Job: the intermediate gear of a small toy gearbox, used three times in each of four gearboxes, so 1.8 million a year.

It runs free on a 2 mm steel pin or shaft. A 13-tooth pinion drives it (module 0.5, 20 degrees, profile shift +0.3), and it drives a 35-tooth wheel (shift -0.3). Both neighbours turn on axes 12 mm away. The driven wheel's lower face lies 2.35 mm above this gear's lower face, and its teeth are up to 2.2 mm wide. The next gear on the same pin starts 4.7 mm above this one's lower face. The case leaves a radius of 9.2 mm round the pin.

In the last stage the driven wheel can stall at 0.11 N·m. Grease is applied once, for life. The mould must be a plain two-part one.

With 12 mm between axes and module 0.5, each mesh has 48 teeth in all. The gear therefore needs a wheel of 35 teeth and a pinion of 13, in one piece.

A standard pinion of 13 teeth would be undercut. A shift of +0.3 avoids that, since 0.24 is enough, and the wheel takes -0.3 to keep the axes at 12 mm. The wheel's tips then reach a radius of 9.1 mm, inside the case.

The wheel is 2 mm thick and the whole gear 4.5 mm high, which leaves 0.2 mm to the next gear on the pin. The pinion's 2.5 mm cover nearly the full width of the wheel it drives. At stall a tooth carries 0.11 / 0.00875 = 12.6 N, or about 40 MPa at its root, which acetal stands for short spells.

Both sets of teeth are formed in the same mould half, so they can't shift against each other. The 2.1 mm bore runs free on the pin and has lead-ins for quick loading.

CAD program (build123d, mm):

```python
"""Compound gear."""

import math
from build123d import *

LEAD_IN = 0.3
MODULE, BACKLASH, SHIFT = 0.5, 0.07, 0.3
PINION_TEETH = 13
WHEEL_TEETH = 35
GEAR_FACE = 2.0
GEAR_HEIGHT = 4.5
FREE_BORE = 2.1


def turned(profile, axis=Axis.Z):
    """A body of revolution from corners (radius, height) about Z, or (length, radius) about X."""
    return Solid.revolve(Face(Wire.make_polygon([(a, 0, b) if axis == Axis.Z else (a, -b, 0) for a, b in profile])), 360, axis)


def seat(x, y, d, z0, z1):
    """A through hole with a lead-in at both ends."""
    r = d / 2
    return Pos(x, y) * turned([(0, z0), (r + LEAD_IN, z0), (r, z0 + LEAD_IN), (r, z1 - LEAD_IN), (r + LEAD_IN, z1), (0, z1)])


def polar(radius, angle, about=(0, 0)):
    return (about[0] + radius * math.cos(math.radians(angle)), about[1] + radius * math.sin(math.radians(angle)))


def gear(teeth, z0, z1, shift, phase=0.0):
    """Involute teeth of module 0.5 and 20 degrees, one of them at the angle phase."""
    pitch, involute = MODULE * teeth / 2, lambda r: math.tan(a := math.acos(min(base / r, 1))) - a
    base, tip, root = pitch * math.cos(math.radians(20)), pitch + MODULE * (0.95 + shift), pitch - MODULE * (1.25 - shift)
    thick = MODULE * (math.pi / 2 + 2 * shift * math.tan(math.radians(20))) - BACKLASH
    radii = (root, (max(root, base) + tip) / 2, tip)
    halves = [math.degrees(thick / (2 * pitch) + involute(pitch) - involute(r)) for r in radii]
    flanks = [[(*polar(r, phase + 360 * k / teeth + side * half), z0) for r, half in zip(radii, halves)][::-side] for k in range(teeth) for side in (-1, 1)]
    edges = [e for flank, after in zip(flanks, flanks[1:] + flanks[:1]) for e in (Edge.make_three_point_arc(*flank), Edge.make_line(flank[-1], after[0]))]
    return Solid.extrude(Face(Wire(edges)), (0, 0, z1 - z0))


wheel_teeth = WHEEL_TEETH
pinion_teeth = PINION_TEETH
face = GEAR_FACE
height = GEAR_HEIGHT

with BuildPart() as part:
    add([gear(wheel_teeth, 0, face, -SHIFT, 180 + 180 / wheel_teeth), gear(pinion_teeth, face, height, SHIFT)])
    add(seat(0, 0, FREE_BORE, 0, height), mode=Mode.SUBTRACT)

result = part.part
```
